- Drives the roll axis of an underwater gripper, in a greased, dry gear room.
- Datum: the motor's mounting face, distances along its shaft.
- Motor shaft: 4 mm with a flat, ending at 12 mm; 1.1 N m peak. It must carry torque only, no side load.
- Mating wheel: stainless steel, 55 teeth, module 0.5, 20°, at 19 mm centre distance, from 11 to 19 mm.
- Polymer bushes: 7 mm bore from 2 to 5 mm; 4 mm bore from 19.7 to 25.7 mm.
- Room around the teeth: 14 mm diameter.
- 26 rpm. 10 a year.

The centre distance fixes the teeth: 2 x 19 / 0.5 - 55 = 21. Stainless on stainless would gall, so the pinion is phosphor bronze.

It has a journal on each side of its teeth, and the motor's shaft sees no side load. At peak the tooth force is 1.1 N m / 5.25 mm = 210 N. The front bush takes about 140 N, or 6 MPa.

Tooth bending reaches about 170 MPa at that peak, acceptable only because peaks are short.

The order of diameters suits the tools. The hub behind the teeth is 9 mm, just below their 9.25 mm root, so the hob runs out freely. A set screw in the hub bears on the shaft's flat. The 4 mm bore is blind and leaves the front journal solid, 3.96 mm.

It is turned, reamed and parted from bar, then hobbed.

The part in CadQuery (millimetres):

```python
"""Roll pinion. The motor's mounting face is at z = 208, and its shaft points along +z."""

import math
import cadquery as cq

POINT = 0.3  # a 118 degree drill's point over its diameter
PLAY = 0.04
ROLL_PILOT = 9
ROLL_SHAFT = 4
WRIST_MODULE = 0.5
ROLL_TEETH = 21
GEAR_Z = 219
GEAR_WIDTH = 8
WRIST_PLATE_Z = 208
WRIST_PLATE_T = 5
GEAR_FLOOR = 227.7
REAR_BUSH = (7, ROLL_PILOT, 3)
FRONT_BUSH = (4, 5.5, 6)
WRIST_REAR = WRIST_PLATE_Z + WRIST_PLATE_T
PINION_ENDS, PINION_SEAT = (WRIST_REAR - REAR_BUSH[2] + 0.3, GEAR_FLOOR + FRONT_BUSH[2] - 0.3), GEAR_Z + 2
ROLL_PINION = [(ROLL_SHAFT, PINION_ENDS[0], 0.2), (REAR_BUSH[0] - PLAY, PINION_ENDS[0], 0.3), (REAR_BUSH[0] - PLAY, WRIST_REAR + 0.3), (9, WRIST_REAR + 0.3, 0.3), (9, GEAR_Z + 0.5),
               (WRIST_MODULE * (ROLL_TEETH + 2), GEAR_Z + 0.5), (WRIST_MODULE * (ROLL_TEETH + 2), GEAR_Z + GEAR_WIDTH), (FRONT_BUSH[0] - PLAY, GEAR_Z + GEAR_WIDTH), (FRONT_BUSH[0] - PLAY, PINION_ENDS[1], 0.4),
               (0, PINION_ENDS[1]), (0, PINION_SEAT + 1 + POINT * (ROLL_SHAFT - 0.2)), (ROLL_SHAFT - 0.2, PINION_SEAT + 1), (ROLL_SHAFT - 0.2, PINION_SEAT), (ROLL_SHAFT, PINION_SEAT)]


def chamfered(corners):
    """The corners of a half section as points of the XZ plane, chamfers cut."""
    spots, points = [cq.Vector(c[0] / 2, c[1]) for c in corners], []
    for k, corner in enumerate(corners):
        near = (spots[k - 1], spots[(k + 1) % len(spots)])
        points += [spots[k] + (p - spots[k]).normalized() * corner[2] for p in near] if len(corner) > 2 else [spots[k]]
    return [(p.x, p.y) for p in points]


def tooth_gap(module, teeth, backlash):
    """One gap of a 20 degree involute gear, about the +x axis."""
    pitch = module * teeth / 2
    base = pitch * math.cos(math.radians(20))
    involute = lambda r: math.tan(math.acos(base / max(r, base))) - math.acos(base / max(r, base))
    radii = [pitch + module * h for h in (-1.25, -0.5, 0, 0.5, 1.15)]
    half = [(math.pi * module / 2 + backlash) / (2 * pitch) + involute(r) - involute(pitch) for r in radii]
    flank = [(r * math.cos(a), r * math.sin(a)) for r, a in zip(radii, half)]
    return [(x, -y) for x, y in flank] + flank[::-1]


WRIST_BACKLASH = 0.04

gap = (
    cq.Workplane("XY", origin=(0, 0, GEAR_Z))
    .polyline(tooth_gap(WRIST_MODULE, ROLL_TEETH, WRIST_BACKLASH))
    .close()
    .extrude(GEAR_WIDTH)
    .val()
)
gaps = (
    cq.Workplane("XY")
    .polarArray(0, 180 / ROLL_TEETH, 360, ROLL_TEETH)
    .eachpoint(lambda loc: gap.moved(loc))
)
set_screw = cq.Workplane("YZ", origin=(0, 0, GEAR_Z - 2.2)).circle(3 / 2).extrude(5)

pinion = (
    cq.Workplane("XZ")
    .polyline(chamfered(ROLL_PINION))
    .close()
    .revolve(360, (0, 0), (0, 1))
    .cut(gaps)
    .cut(set_screw)
)

result = pinion
```
